- Carries a robot's forearm on its elbow servo, and bends from 0 to 120 degrees.
- Datum: the elbow axis on the arm's centre line, arm hanging.
- Servo horn: 20 mm disc, face 30 mm to the inner side, four M3 threads on a 14 mm circle, a screw head in the middle.
- Outer pivot: flanged bearing 13 x 5 (flange 15 x 1), starting 19.8 mm to the outer side.
- Between them sits the fixed elbow housing: 13 mm to front and rear, 18 mm down, 32.5 mm up.
- Forearm: a 20 mm pipe on the centre line, its end 27.5 mm down, with a 3.1 mm fore-and-aft hole 34 mm down.
- Load: 1.6 N m with the payload; the servo stalls at 5.4 N m.
- Ten a year, indoors.

The full bend sets this shape. At 120 degrees the web swings up in front of the housing. With its inner face 23.5 mm from the axis and a width of 26 mm, its edge passes the housing by 0.85 mm. A web wider than 29.4 mm would strike.

It is a PETG print that lies flat, so that both cheeks bend along their layers. The horn's cheek is 4 mm thick. At stall each of its four screws carries 5.4 N m / (4 x 7 mm) = 193 N, or 16 MPa on the plastic. Those holes are drilled to 3.1 mm to keep the play out of the elbow. The other cheek is 5 mm, the bearing's width, and its seat is reamed.

Chamfers inside both cheeks help the fork over the horn and the pivot. A socket 14 mm deep, sunk 4 mm into the web, takes the pipe, with epoxy and one M3 cross bolt.

The part in build123d (millimetres):

```python
"""Elbow fork. One cheek is screwed to the horn, the other holds the idler bearing."""

from build123d import *

X, Y, Z = Vector(1, 0, 0), Vector(0, 1, 0), Vector(0, 0, 1)
PLAY, LEAD = 0.3, 0.5
PRESS = 0.03
HEAD_ROOM = 6.2
PIPE_D = 20
BOLT_FIT = {3: 3.1, 4: 4.1}  # cross bolts and horn screws carry torque, so their holes are drilled close
SOCKET_D = 26
SOCKET_BORE = PIPE_D + PLAY
SOCKET_FLATS = 25
SOCKET_DEPTH = 14
PIPE_BOLT_IN = 7
IDLER = (4, 6.9, 13, 5)
IDLER_FLANGE = (15, 1)
IDLER_PLAY = 0.2
SERVO = dict(w=20, l=40, nose=10, tab=27.5, tab_t=2.5, span=54.5, pitch=48, across=(-5, 5), hole=4.2, top=37, cap_d=13, cap=39.5, spline=6, height=44.5, lead=4)
HORN_PCD = 14
HORN_SCREWS = [(HORN_PCD / 2 * a, HORN_PCD / 2 * b) for a, b in ((1, 0), (0, 1), (-1, 0), (0, -1))]
ELBOW_SERVO_X = 14.5
ELBOW_OUT = 19.5
FORK_CHEEK, FORK_R, FORK_WEB, FORK_FLOOR, FORK_LOW = 4, 13, 23.5, 27, 31
FORK_HORN_X, FORK_IDLER_X = ELBOW_SERVO_X - SERVO["height"], ELBOW_OUT + 0.5
FORK_IN, FORK_OUT = FORK_HORN_X - FORK_CHEEK, FORK_IDLER_X + IDLER[3]


def at(point, way=Z, x_dir=None):
    """A place at a point, with its z along way."""
    return Location(Plane(point, x_dir=x_dir, z_dir=way))


def rod(d, start, way, length, end_d=None, mode=Mode.ADD):
    """A cylinder or cone from a point."""
    with Locations(at(start, way)):
        if end_d is None:
            Cylinder(d / 2, length, align=(Align.CENTER, Align.CENTER, Align.MIN), mode=mode)
        else:
            Cone(d / 2, end_d / 2, length, align=(Align.CENTER, Align.CENTER, Align.MIN), mode=mode)


def bore(d, start, way, depth, lead=0):
    """A hole from a point, with a lead-in chamfer or countersink at its mouth."""
    rod(d, start, way, depth, mode=Mode.SUBTRACT)
    if lead:
        rod(d + 2 * lead, start, way, lead, d, Mode.SUBTRACT)


def cross_bolt_seats(centre, size, flats):
    """A hole along y through a pipe socket, spot-faced for head and nut."""
    bore(BOLT_FIT[size], Vector(centre) - Y * flats, Y, 2 * flats)
    for way in (Y, -Y):
        bore(2.5 * size, Vector(centre) + way * (flats / 2), way, 1.5)


def idler_seat(face, way):
    """Takes a flanged idler bearing from a cheek's outer face, as far as its flange."""
    bore(IDLER[2] - PRESS, face, way, IDLER[3])
    bore(IDLER_FLANGE[0] + 2 * PLAY, face, way, IDLER_FLANGE[1] + IDLER_PLAY)
    bore(IDLER[2] - PRESS, Vector(face) + way * (IDLER_FLANGE[1] + IDLER_PLAY), way, LEAD, PLAY)


def cheek_lead(centre, inward, end, r):
    """A lead-in chamfer round the end of a cheek's inner face."""
    with BuildSketch(Plane(centre, x_dir=end.cross(inward), z_dir=end)) as wedge:
        Polygon((r - 1, 0), (r + 1, 0), (r + 1, 2), align=None)
    revolve(wedge.sketch, Axis(centre, inward), 180, mode=Mode.SUBTRACT)


with BuildPart() as part:
    with BuildSketch(Plane.YZ.offset(FORK_IN)):
        Circle(FORK_R)
        Rectangle(2 * FORK_R, FORK_LOW, align=(Align.CENTER, Align.MAX))
    extrude(amount=FORK_OUT - FORK_IN)
    fillet(part.edges().filter_by(Axis.Y).group_by(Axis.Z)[0], 3)
    with BuildSketch(Plane.XZ):
        with Locations((FORK_HORN_X, -FORK_WEB)):
            RectangleRounded(FORK_IDLER_X - FORK_HORN_X, 2 * FORK_LOW, 1, align=Align.MIN)
    extrude(amount=FORK_R, both=True, mode=Mode.SUBTRACT)
    cheek_lead((FORK_HORN_X, 0, 0), X, Z, FORK_R)
    cheek_lead((FORK_IDLER_X, 0, 0), -X, Z, FORK_R)
    rod(SOCKET_D - 0.4, (0, 0, -FORK_FLOOR), -Z, SOCKET_DEPTH)
    bore(SOCKET_BORE, (0, 0, -FORK_FLOOR - SOCKET_DEPTH), Z, SOCKET_DEPTH, LEAD)
    cross_bolt_seats((0, 0, -FORK_FLOOR - PIPE_BOLT_IN), 3, SOCKET_FLATS)
    for y, z in HORN_SCREWS:
        bore(BOLT_FIT[3], (FORK_IN, y, z), X, FORK_CHEEK)
    bore(HEAD_ROOM, (FORK_IN, 0, 0), X, FORK_CHEEK)
    idler_seat((FORK_OUT, 0, 0), -X)

result = part.part
```
